Needed: 48 brackets a year that carry a propeller motor on the end of a tilting shaft, on a blimp drone. Datum: where the motor's axis (x, aft) crosses the shaft's axis (z, outboard); y up (down to starboard, where the same bracket and shaft sit turned over), in mm.

- Shaft: 11.97 diameter, from z −60 to −42. A slot 2.05 wide and 3 long is in its wall on the +y side at z −51; a circlip groove starts at z −44.9.
- Bearing at z −60: only its inner ring, 14.9 across, may be touched. A fixed cap's face lies at the same z.
- Motor: 35 across, back face at x 24. It has four M3 threads, two on a 25 circle and two on a 19 circle, at 45° to y. A 7 mm boss stands 2.5 proud of its back.
- A propeller guard's hub bolts on behind, by M3 screws at y ±12, z 0.
- Loads: 27 N along x, either way; 2.9 N m about the shaft.

The shaft and the motor's axis lie at right angles, and both must stay true, so I mill hub and plate from one block of 6061. A printed clamp would creep under its screw.

The hub is 12 mm long, slit on the forward side and closed by an M3 pinch screw. A dog-point screw in the shaft's slot sets the angle. A 14.5 mm land, 3 mm high, meets the inner ring and holds the turning block 3 mm off the fixed cap. The hub ends at z −45, where the circlip keeps it on.

The motor plate is 5 mm thick and 26 mm wide where it leaves the hub. There 27 N × 45 mm over 108 mm³ gives 11 MPa. A 10 mm hole clears the motor's boss. Two tapped holes take the guard, which so has screws of its own. Two 7 mm holes lighten the block.

The part in CadQuery (millimetres):

```python
"""Motor bracket. In the brief's axes, from its datum: a clamp hub on the shaft's end, and a plate behind the motor. MOTOR_BACK counts forward; the motor's and the guard's holes are given as (z, y)."""

import math
import cadquery as cq

CLEAR = 3.2
TUBE_TO = -60
BEARING_BORE = 12
BEARING_LAND = 14.5
SHAFT_TO = -42
CLAMP_R = 13
CLAMP_SLIT = 1.6
PINCH_AT = 9
PINCH_SEAT = 5
PINCH_ROOM = 6.2
BRACKET_SCREW = -51
SET_SCREW = 3
SHAFT_OUT = 3
BRACKET_TO = SHAFT_TO - SHAFT_OUT
MOTOR_BACK = -24
MOTOR_HOLES = [(r * math.cos(math.radians(a)), r * math.sin(math.radians(a))) for r, a in ((12.5, 45), (9.5, 135), (12.5, 225), (9.5, 315))]  # M3 on a 19 x 25 cross
BRACKET_HALF, BRACKET_BLOCK, BRACKET_PLATE, BRACKET_DISC, BRACKET_FILLET, CIRCLIP_HOLE = CLAMP_R, 12, 5, 16, 6, 10
BRACKET_HOLES, BRACKET_HOLE = ((16, 5.5), (16, -5.5)), 7  # lightening
HUB_SCREWS = ((0, 12), (0, -12))
LEAD_IN = 0.4


def pinch_notch(seat, side):
    """Room for the pinch screw's head, open to the outside."""
    return (
        seat.pushPoints([(side * (PINCH_AT + CLAMP_R / 2), 0)])
        .slot2D(CLAMP_R + PINCH_ROOM, PINCH_ROOM)
        .extrude(CLAMP_R)
    )


def clamp_cuts(side, z):
    """What makes a hub a clamp: the slit toward side x, the pinch screw's way across it, and the set screw's thread."""
    seat = cq.Workplane(cq.Plane((0, PINCH_SEAT, z), (1, 0, 0), (0, 1, 0)))
    middle = cq.Workplane(cq.Plane((0, 0, z), (1, 0, 0), (0, 1, 0)))
    pinch = [(side * PINCH_AT, 0)]
    return (
        cq.Workplane(origin=(side * CLAMP_R, 0, z))
        .box(2 * CLAMP_R, CLAMP_SLIT, 2 * BRACKET_BLOCK)
        .union(pinch_notch(seat, side))
        .union(seat.pushPoints(pinch).circle(CLEAR / 2).extrude(-PINCH_SEAT))
        .union(seat.pushPoints(pinch).circle(1.5).extrude(-(PINCH_SEAT + CLAMP_R)))
        .union(middle.circle(SET_SCREW / 2).extrude(CLAMP_R))
    )


back, block = -MOTOR_BACK + BRACKET_PLATE, BRACKET_TO - BRACKET_BLOCK

hub = (
    cq.Workplane(origin=(0, 0, block))
    .circle(BRACKET_HALF)
    .extrude(BRACKET_BLOCK)
    .union(
        cq.Workplane(origin=(0, 0, block))
        .box(back, 2 * BRACKET_HALF, BRACKET_BLOCK, centered=(False, True, False))
    )
)

plate_plane = cq.Workplane("YZ", origin=(-MOTOR_BACK, 0, 0))
plate = (
    plate_plane.circle(BRACKET_DISC)
    .extrude(BRACKET_PLATE)
    .union(
        plate_plane.center(0, BRACKET_TO / 2)
        .rect(2 * BRACKET_HALF, -BRACKET_TO)
        .extrude(BRACKET_PLATE)
    )
    .edges("|X")
    .filter(lambda e: abs(abs(e.Center().y) - BRACKET_HALF) < 0.01 and e.Center().z > BRACKET_TO / 2)
    .fillet(BRACKET_FILLET)
    .cut(plate_plane.circle(CIRCLIP_HOLE / 2).extrude(BRACKET_PLATE))
    .cut(plate_plane.pushPoints([(y, x) for x, y in MOTOR_HOLES]).circle(CLEAR / 2).extrude(BRACKET_PLATE))
    .cut(plate_plane.pushPoints([(y, x) for x, y in HUB_SCREWS]).circle(1.5).extrude(BRACKET_PLATE))
)

tube = cq.Workplane(origin=(0, 0, TUBE_TO))
bracket = (
    hub.union(plate)
    .union(tube.circle(BEARING_LAND / 2).extrude(block - TUBE_TO))
    .cut(tube.circle(BEARING_BORE / 2).extrude(BRACKET_TO - TUBE_TO))
    .faces("<Z")
    .edges(cq.selectors.RadiusNthSelector(0))
    .chamfer(LEAD_IN)
    .cut(
        cq.Workplane(origin=(0, 0, block))
        .pushPoints(BRACKET_HOLES)
        .circle(BRACKET_HOLE / 2)
        .extrude(BRACKET_BLOCK)
    )
    .cut(clamp_cuts(-1, BRACKET_SCREW))
)

result = bracket
```
